Six posts hold the roof of a small acrobatic quadcopter above its floor, which makes 1,800 posts a year. The facing surfaces of the two plates are 30 mm apart, and an M3 screw comes through each plate on the post's axis, with 6 mm of thread beyond it. Upright plates beside four of the posts have edges 3.0 or 3.2 mm from the post's axis. The roof carries 0.33 kg at 5 g, 16 N over all six, and the craft crashes often on grass and hard ground.

Even if two posts took all 16 N, each would carry only 8 N, so the screws set the size, not the flight load. I turn the post from 5 mm 6061-T6 bar. That leaves 1 mm of wall round the M3 thread and 0.5 mm to the nearest upright plate.

Both ends are faced to a length of 30 mm, which sets the spacing of the plates. Each end is drilled 9 mm deep and threaded for 7 mm. The screw's 6 mm therefore never bottoms, and the tap has room to run out. The middle 12 mm or so stays solid.

Small chamfers on the rims and thread mouths remove burrs and help the screws start. The posts are tumbled and anodised orange. Both ends are alike, so a post can't be fitted upside down.

The model, in OpenSCAD:

```openscad
// Standoff.

$fn = 96;

STANDOFF_L = 30;
STANDOFF_D = 5;
STANDOFF_THREAD = 7;  // M3 at both ends
STANDOFF_DRILLED = 9;
M3 = 3;
CHAMFER = 0.2;
COUNTERSINK = 0.15;
eps = 0.01;

module body() {
    r = STANDOFF_D / 2;
    rotate_extrude()
        polygon([
            [0, 0],
            [r - CHAMFER, 0],
            [r, CHAMFER],
            [r, STANDOFF_L - CHAMFER],
            [r - CHAMFER, STANDOFF_L],
            [0, STANDOFF_L]
        ]);
}

// Threaded hole going down from z = 0
module threaded_hole() {
    translate([0, 0, -STANDOFF_THREAD])
        cylinder(d = M3, h = STANDOFF_THREAD + eps);
    translate([0, 0, -STANDOFF_DRILLED])
        cylinder(d = 2.5, h = STANDOFF_DRILLED + eps);
    translate([0, 0, -COUNTERSINK - eps])
        cylinder(r1 = M3 / 2 - eps, r2 = M3 / 2 + COUNTERSINK + eps, h = COUNTERSINK + 2 * eps);
}

difference() {
    body();
    translate([0, 0, STANDOFF_L])
        threaded_hole();
    mirror([0, 0, 1])
        threaded_hole();
}
```
